On a robot's hood sits a separate formed deck, and this block sets the deck's right side in place and ties it down. Measure x toward the tail and y to the right from the robot's axis, and heights from the floor. The hood is 2.5 mm ABS, nearly level at 490 to 492 mm, with 14.5 mm holes at x −25 and 65, y 253. The deck's ABS wall comes down outside the block and leans inward by 10 degrees toward the top. At 492 mm high its inner face lies at about y 270 for x −40, 276 for x 40 and 277 for x 80. Stay below 515 mm. A hand may push the deck with 100 N, and the sun heats it. 120 a year.

Two curved faces and two pegs in one small piece suit printing, and at 120 a year no tool is worth making. ASA stands the heat and bonds well to ABS.

The block runs from x −40 to 80 and from y 244 to the deck's wall, with its top at 505 mm. That gives an outer face about 120 × 13 mm for adhesive. The 100 N loads it with less than 0.1 MPa. Underside and outer face follow the two shells at 0.15 mm, the thickness of the bond, so the deck finds its place as it is lowered.

Two 14.1 mm pegs drop into the hood's holes and set the block before the adhesive cures. They reach 6 mm below the hood's surface, through its 2.5 mm wall, with a chamfer to lead them in. I print it lying on its inner face, so that the layers run along the pegs and a side push can't split them off.

The model, in CadQuery:

```python
"""Right deck block."""

import math
import cadquery as cq

GLUE = 0.15
CREASE_Y = 287
CROWN = 22
SECTION_Z = 100
PROFILE = [(1.005, 0), (0.998, 0.2), (0.968, 0.46), (0.854, 0.7), (0.574, 0.895), (0.2, 0.992), (0, 1),
           (-0.2, 0.979), (-0.563, 0.873), (-0.829, 0.709), (-0.957, 0.489), (-0.998, 0.2), (-1.005, 0)]
FLANK = (-584, 543, 492)
DECK_PLAN = [(-538, 0), (-521, 50), (-477, 100), (-419, 146), (-275, 213), (-120, 265), (40, 286), (165, 275), (262, 212), (322, 108), (340, 0)]
DECK_Z = 450
DECK_DRAFT = 10
DECK_WALL = 2.5
DECK_BLOCK, BLOCK_TOP, PEG_X, PEG_Y, PEG_HOLE = (-40, 80), 505, (-25, 65), 253, 14.5


def body_section(y, nose, tail, top):
    run = [0]
    for (a, b), (c, d) in zip(PROFILE, PROFILE[1:]):
        run.append(run[-1] + math.hypot(1.4 * (c - a), d - b))
    points = [cq.Vector((nose + tail) / 2 + u * (tail - nose) / 2, y, SECTION_Z + w * (top - SECTION_Z)) for u, w in PROFILE]
    line = cq.Edge.makeSpline(points, parameters=run)
    return cq.Wire.assembleEdges([line, cq.Edge.makeLine(line.endPoint(), line.startPoint())])


def hood(wall=0):
    """The middle of the body, from crease to crease, crowned at nose and tail; with wall, the room inside."""
    nose, tail, top = FLANK
    stations = [(k * CREASE_Y / 2, CROWN * (1 - k * k / 4)) for k in range(-2, 3)]
    return cq.Solid.makeLoft([body_section(y, nose - bulge + wall, tail + bulge - wall, top - wall) for y, bulge in stations])


def deck_outline(z, wall):
    plan = DECK_PLAN + [(x, -y) for x, y in DECK_PLAN[-2:0:-1]]
    line = cq.Edge.makeSpline([cq.Vector(x, y, z) for x, y in plan], periodic=True)
    out = (DECK_Z - z) * math.tan(math.radians(DECK_DRAFT)) - wall / math.cos(math.radians(DECK_DRAFT))
    spots = [(line.positionAt(k / 64), line.tangentAt(k / 64)) for k in range(64)]
    points = [p + cq.Vector(-t.y, t.x, 0) * out for p, t in spots]
    return cq.Wire.assembleEdges([cq.Edge.makeSpline(points, periodic=True, parameters=list(range(65)))])


def deck_side(wall=0):
    return cq.Solid.makeLoft([deck_outline(z, wall) for z in (300, 545)], ruled=True)


block = (
    cq.Workplane("XY", origin=(DECK_BLOCK[0], PEG_Y - 9, BLOCK_TOP - 40))
    .box(DECK_BLOCK[1] - DECK_BLOCK[0], 36, 40, centered=False)
    .intersect(cq.Workplane(obj=deck_side(DECK_WALL + GLUE)))
    .cut(cq.Workplane(obj=hood(-GLUE)))
)

peg = cq.Workplane("XY", origin=(0, 0, -6)).circle((PEG_HOLE - 0.4) / 2).extrude(10).faces("|Z").edges().chamfer(1)
body = hood()
for x in PEG_X:
    inside = cq.Edge.makeLine(cq.Vector(x, PEG_Y, 400), cq.Vector(x, PEG_Y, 600)).intersect(body)
    z = max(v.Z for v in inside.Vertices())
    block = block.union(peg.translate((x, PEG_Y, z)))

result = block
```
